A small robot arm needs the hollow link from its shoulder to its elbow.

- Two parallel axes, 210 mm apart. Both joint faces lie in one plane: the link sits in front of it at the shoulder and behind it at the elbow. The elbow's mouth stops 0.5 mm short of the plane, so that the next link turns free.
- Shoulder: slides over a 69.96 mm flange, 14 mm high. A 62 mm crown on it rises to 20.5 mm from the plane, and screw heads and a plug on that to 31 mm. Six radial M4 threads at 72, 94, 168, 192, 266 and 288° and a 5 mm dowel at 130° lie 8.5 mm from the plane (0° points from shoulder to elbow, and all angles run anticlockwise seen from the front).
- Elbow: takes a 62 mm drive that rests on a face 35 mm behind the plane. Its 50 mm body ends at 57 mm, and a 43 mm tail at 82 mm. Eight M3 on a 56 mm circle from 22.5°, of which the drive leaves those at 22.5° and 202.5° empty; 3 mm dowels at 0° and 135°.
- A cover with a 47 mm O-ring closes the back, 73 mm behind the plane. It is screwed to posts on the drive's tail.
- Wires pass inside.
- Peak torque 80 Nm. Wiped daily.
- 120 a year.

A hollow body that cranks from one side of a plane to the other would waste most of a milled block, and 120 a year do not carry a metal die. It is cast in A356, in sand round one core.

The wall is 4 mm, and the casting sets it, not the load. At the waist, about 66 mm across, 80 Nm gives 80,000 / (π × 31² × 4) = 7 MPa.

Round bosses of 80 and 72 mm leave 5 mm of metal around the two machined bores, and 4.5 mm where these border the hollow. At the shoulder the 5 mm wall holds the dowel: 80 / 0.035 = 2,290 N on 5 × 5 mm is 91 MPa, before the six countersunk screws help.

At the elbow an 8 mm ledge, 35 mm behind the plane, takes the drive's M3 threads and dowels, and a 51 mm hole lets its body through. The back is faced flat with a 45 mm opening, so the O-ring has metal under it all round.

The part in CadQuery (millimetres):

```python
"""Upper arm link. The shoulder's axis is the line x = z = 0, the elbow lies toward +x and the front is +y. The plane of the joint faces is y = 22."""

import math
import cadquery as cq

PITCH = 0.5
TAP_DRILL = 2.5
CLEAR = 4.5
DRILL_POINT = 0.5 / math.tan(math.radians(59))


def lathe(profile, at=(0, 0, 0)):
    """A solid of revolution about the line along y through this place, from (radius, y) corners."""
    return cq.Workplane("XY", origin=at).polyline(profile).close().revolve(360, (0, 0, 0), (0, 1, 0))


def cylinder(d, y0, y1, at):
    return lathe([(0, y0), (d / 2, y0), (d / 2, y1), (0, y1)], at)


def section(x, y0, y1, half, n):
    """A link's outline across x, from y0 to y1 and twice the half wide. n: 2 is an ellipse, 3 is fuller."""
    edges = []
    for high in (half, -half):
        turns = [k * math.pi / 200 for k in range(201)]
        fine = [
            cq.Vector(
                x,
                (y0 + y1) / 2 + (y1 - y0) / 2 * math.copysign(abs(math.cos(t)) ** (2 / n), math.cos(t)),
                high * round(math.sin(t), 9) ** (2 / n),
            )
            for t in turns
        ]
        run = [0]
        for a, b in zip(fine, fine[1:]):
            run.append(run[-1] + (b - a).Length)
        points = [fine[0]]
        for k in range(1, 8):
            s = run[-1] * k / 8
            i = max(j for j, length in enumerate(run) if length <= s)
            points.append(fine[i] + (fine[i + 1] - fine[i]) * ((s - run[i]) / (run[i + 1] - run[i])))
        points.append(fine[-1])
        tangents = [cq.Vector(0, 0, math.copysign(run[-1] / 8, way * high)) for way in (1, -1)]
        edges.append(cq.Edge.makeSpline(points, tangents=tangents, parameters=list(range(9)), scale=False))
    return cq.Wire.assembleEdges(edges)


def domed(row, depth):
    x, y0, y1, half, n = row
    y = (y0 + y1) / 2
    return [
        (x + depth * (1 - math.sqrt(1 - f * f)), y + (y0 - y) * f, y + (y1 - y) * f, half * f, n)
        for f in (0.12, 0.2, 0.3, 0.4, 0.5, 0.6, 0.7, 0.8, 0.87, 0.93, 0.97, 0.99, 1)
    ]


def even(rows):
    """Rows at even steps, on curves that pass through the given ones and never overshoot them."""
    steps = [math.hypot(b[0] - a[0], max(abs(v - u) for u, v in zip(a[1:4], b[1:4]))) for a, b in zip(rows, rows[1:])]
    rates = [[(v - u) / h for u, v in zip(a, b)] for a, b, h in zip(rows, rows[1:], steps)]
    slopes = [
        rates[0],
        *([2 * p * q / (p + q) if p * q > 0 else 0 for p, q in zip(a, b)] for a, b in zip(rates, rates[1:])),
        rates[-1],
    ]
    out, count = [], max(round(sum(steps) / 5), 36)
    for i in range(count):
        s, k = i * sum(steps) / (count - 1), 0
        while k < len(steps) - 1 and s > steps[k]:
            s, k = s - steps[k], k + 1
        t, h = s / steps[k], steps[k]
        out.append([
            (1 + 2 * t) * (1 - t) ** 2 * a + t * (1 - t) ** 2 * h * p + t * t * (3 - 2 * t) * b + t * t * (t - 1) * h * q
            for a, b, p, q in zip(rows[k], rows[k + 1], slopes[k], slopes[k + 1])
        ])
    return out


def flowing(rows, domes, wall=0):
    """A smooth solid along x through rows (x, y0, y1, half width, n), closed by domes of these depths. With a wall: the room inside."""
    rows = list(rows)
    if wall:
        near = [(rows[max(k - 1, 0)], rows[min(k + 1, len(rows) - 1)]) for k in range(len(rows))]
        thick = [[wall * math.hypot(1, (b[i] - a[i]) / (b[0] - a[0])) for i in (1, 2, 3)] for a, b in near]
        rows = [(x, y0 + w[0], y1 - w[1], half - w[2], n) for (x, y0, y1, half, n), w in zip(rows, thick)]
    for way, depth in zip((1, -1), domes):
        first, *rest = rows[::way]
        first = (first[0] + way * wall, *first[1:])
        rows = (domed(first, way * (depth - wall)) + rest)[::way]
    return cq.Workplane(obj=cq.Solid.makeLoft([section(*row) for row in even(rows)]))


SEAM = 0.5
TIGHT = 0.02
EDGE = 0.5
SOCKET_CASE = 70
SEAT_CASE, SEAT_BACK, SEAT_PCD, SEAT_CUP = 62, -25, 56, 50
SHIELD, CUP_FLANGE, MOTOR_ROOM, CUP_WALL, BRAKE, LEDGE = 6, 4, 20, 6, 8, 8
LEDGE_Z, MOTOR_END = -SHIELD - CUP_FLANGE, -SHIELD - MOTOR_ROOM
CUP_END = MOTOR_END - CUP_WALL
BRAKE_END = CUP_END - BRAKE
POST_LENGTH = 6
BOARD_Z = BRAKE_END - POST_LENGTH
FLANGE_HEIGHT = 14
CROWN_STEP = 4
RADIAL_Z, RADIAL_ANGLES, LINK_DOWEL, LINK_DOWEL_ANGLE = 8.5, (72, 94, 168, 192, 266, 288), 5, 130
CASE_DOWEL = 3

UPPER_ARM = 210
BIG_SEAM = 22
WALL, BOSS_WALL, STOCK, LEAD_OUT = 4, 5, 3, 18
COVER_Z = BOARD_Z - 2
COVER_OPENING = 45
SOCKET = (0, BIG_SEAM, 0)
SEAT = (UPPER_ARM, BIG_SEAM, 0)
SOCKET_R = SOCKET_CASE / 2 + BOSS_WALL
SEAT_R = SEAT_CASE / 2 + BOSS_WALL
ROWS = (
    (-42, 24, 80, 42, 2.4), (44, 24, 80, 42, 2.4), (68, 8, 79, 41, 2.3), (92, -10, 71, 39, 2.2), (111, -20, 48, 33, 2.1),
    (127, -42, 27, 33, 2.1), (146, -57, 20, 36, 2.3), (170, -63, 17, 38, 2.5), (248, -65, 17, 38, 2.5),
)
DOMES = (42, 34)
THROAT = SOCKET_CASE - 2 * CROWN_STEP + 2
COVER_FACE = SEAT_BACK + COVER_Z
COVER_Y = BIG_SEAM + COVER_FACE
SEAT_LEDGE = SEAT_BACK + LEDGE_Z


def beyond(y):
    return cq.Workplane("XY").box(400, 60, 120, centered=False).translate((-100, y - 60, -60))


def link_outside():
    """The flowing body with a round boss at each cross joint; its mouths still have their stock."""
    r, s = SOCKET_R, SEAT_R
    return (
        flowing(ROWS, DOMES)
        .union(lathe([(0, -STOCK), (r, -STOCK), (r, FLANGE_HEIGHT + 2), (r - 6, 30), (0, 30)], SOCKET))
        .union(lathe([(0, STOCK), (s, STOCK), (s, SEAT_BACK - 6), (s - 5, SEAT_BACK - 18), (0, SEAT_BACK - 18)], SEAT))
    )


def link_room():
    """The hollow, less the rings that are left for the socket, the reducer's seat and the cover's face."""
    return (
        flowing(ROWS, DOMES, WALL)
        .cut(cylinder(2 * SOCKET_R - 1, -LEAD_OUT - 1, FLANGE_HEIGHT + WALL, SOCKET))
        .cut(cylinder(2 * SEAT_R - 1, SEAT_LEDGE - LEDGE, 10, SEAT))
        .cut(beyond(COVER_Y + WALL))
        .union(cylinder(THROAT, FLANGE_HEIGHT - 1, 29, SOCKET))
    )


SPOT = 3.5                                                  # a mouth is faced this far past its boss


def seat_bore():
    r, spot, mouth, cup = SEAT_CASE / 2, SEAT_R + SPOT, -SEAM, SEAT_CUP / 2 + 0.5
    return lathe([
        (0, 30), (spot, 30), (spot, mouth), (r + EDGE, mouth), (r, mouth - EDGE), (r, SEAT_LEDGE),
        (cup, SEAT_LEDGE), (cup, SEAT_LEDGE - LEDGE - 1), (0, SEAT_LEDGE - LEDGE - 1),
    ], SEAT)


def socket_bore():
    r, spot = SOCKET_CASE / 2, SOCKET_R + SPOT
    return lathe([(0, -30), (spot, -30), (spot, 0), (r + EDGE, 0), (r, EDGE), (r, FLANGE_HEIGHT), (0, FLANGE_HEIGHT)], SOCKET)


def ledge_holes():
    at = (UPPER_ARM + SEAT_PCD / 2, BIG_SEAM + SEAT_LEDGE, 0)
    thread = LEDGE + 2 * PITCH
    depth = thread + 3 * PITCH
    r = TAP_DRILL / 2
    bolt = lathe([(0, 0), (1.5, 0), (1.5, -thread), (r, -thread), (r, -depth), (0, -depth - TAP_DRILL * DRILL_POINT)], at)
    r, depth = (CASE_DOWEL + TIGHT) / 2, LEDGE + 2
    dowel = lathe([(0, 0), (r, 0), (r, -depth), (0, -depth - (CASE_DOWEL - 0.2) * DRILL_POINT)], at)
    places = [(bolt, 22.5 + 45 * k) for k in range(8)] + [(dowel, a) for a in (0, 135)]
    return [hole.rotate((UPPER_ARM, 0, 0), (UPPER_ARM, 1, 0), a) for hole, a in places]


SINK = 9.6


def inward(profile, r):
    """A hole toward the socket's axis, from this radius."""
    return lathe(profile).rotate((0, 0, 0), (0, 0, 1), 90).translate((r, BIG_SEAM + RADIAL_Z, 0))


def socket_holes():
    r, depth = CLEAR / 2, BOSS_WALL + 1
    radial = inward([(0, -1), (SINK / 2 + 1, -1), (r, SINK / 2 - r), (r, depth), (0, depth + CLEAR * DRILL_POINT)], SOCKET_R)
    r, depth = (LINK_DOWEL - TIGHT) / 2, BOSS_WALL + 3
    dowel = inward([(0, 0), (r, 0), (r, depth), (0, depth + (LINK_DOWEL - 0.2) * DRILL_POINT)], SOCKET_R + 1)
    places = [(radial, a) for a in RADIAL_ANGLES] + [(dowel, LINK_DOWEL_ANGLE)]
    return [hole.rotate((0, 0, 0), (0, 1, 0), a) for hole, a in places]


casting = (
    link_outside()
    .cut(link_room())
    .cut(socket_bore())
    .cut(seat_bore())
    .cut(beyond(COVER_Y))
    .cut(cylinder(COVER_OPENING, COVER_FACE - 1, COVER_FACE + WALL + 1, SEAT))
)
for hole in ledge_holes() + socket_holes():
    casting = casting.cut(hole)

result = casting
```
